People who service a tunnelling machine stand on its roof, and this rail guards 0.8 m of the roof's edge at about 0.9 m height against a 500 N push sideways at the top. Taking the front foot on the 13 mm steel roof as datum, a separate upright of 33.7 mm pipe stands 540 mm behind it and meets the rail from below, and a separate middle rail of the same pipe joins the front leg and that upright 452 mm up; the rail has to run on past the upright to 800 mm and leave no free end that catches clothing or hoses. It stands in the open in wet tunnels, and eight are made a year.

I make the rail as one bent pipe, so there are no welded corners to grind smooth. It rises from the roof, runs 800 mm along the top, turns down, and comes back to the upright at the middle rail's height. Its end is coped to the upright's 33.7 mm diameter and welded to it all round, so that nothing sticks out. An end that is cut square touches the round upright only at top and bottom and stands up to 17 mm off it at the sides, where it lets water in and can catch a sleeve. The coped end reaches round the upright's rear half, so the upright can't come in sideways: it is put in from the front leg's side, before the middle rail.

The pipe is 33.7 × 3.2 mm S355, the same as its neighbours and easy to grip. If the front leg takes the whole push, it sees 500 × 887 / 2139 mm³ = 207 MPa, below the steel's 355.

All three bends have one radius, 110 mm on the centre line, so one bending tool does the part. The top's centre lies 887 mm above the roof. The rail is painted after welding.

CAD program (build123d, mm):

```python
"""Front rail."""

from functools import cache
from build123d import *

T13 = 12.7
RAIL_D, RAIL_WALL, RAIL_BEND = 33.7, 3.2, 110  # 1 inch pipe
ROOF_Z = 2320
DECK_Z = ROOF_Z + T13
RAIL_TOP = 3220
RAIL_MID = 2785
FRONT_RAIL = (-100, 440, 700)
RAIL_GAP = 0.05


def bent_pipe(corners):
    with BuildLine(mode=Mode.PRIVATE) as path:
        FilletPolyline(*corners, radius=RAIL_BEND)
    start = Plane(corners[0], z_dir=Vector(corners[1]) - Vector(corners[0]))
    sweep(start * Face(Wire.make_circle(RAIL_D / 2), [Wire.make_circle(RAIL_D / 2 - RAIL_WALL)]), path=path.wire())


def rail_hoop(start, post, end):
    """Up from the roof, along the top, and back to the post's middle at the mid rail's height."""
    return [(0, 0, 0), (0, 0, RAIL_TOP - DECK_Z), (end - start, 0, RAIL_TOP - DECK_Z), (end - start, 0, RAIL_MID - DECK_Z), (post - start, 0, RAIL_MID - DECK_Z)]


@cache
def make_front_rail():
    with BuildPart() as p:
        bent_pipe(rail_hoop(*FRONT_RAIL))
        with Locations((FRONT_RAIL[1] - FRONT_RAIL[0], 0, RAIL_MID - DECK_Z)):  # copes the end to the post, for a weld all round
            Cylinder(RAIL_D / 2 + RAIL_GAP, 2 * RAIL_D, mode=Mode.SUBTRACT)
    return p.part


result = make_front_rail()
```
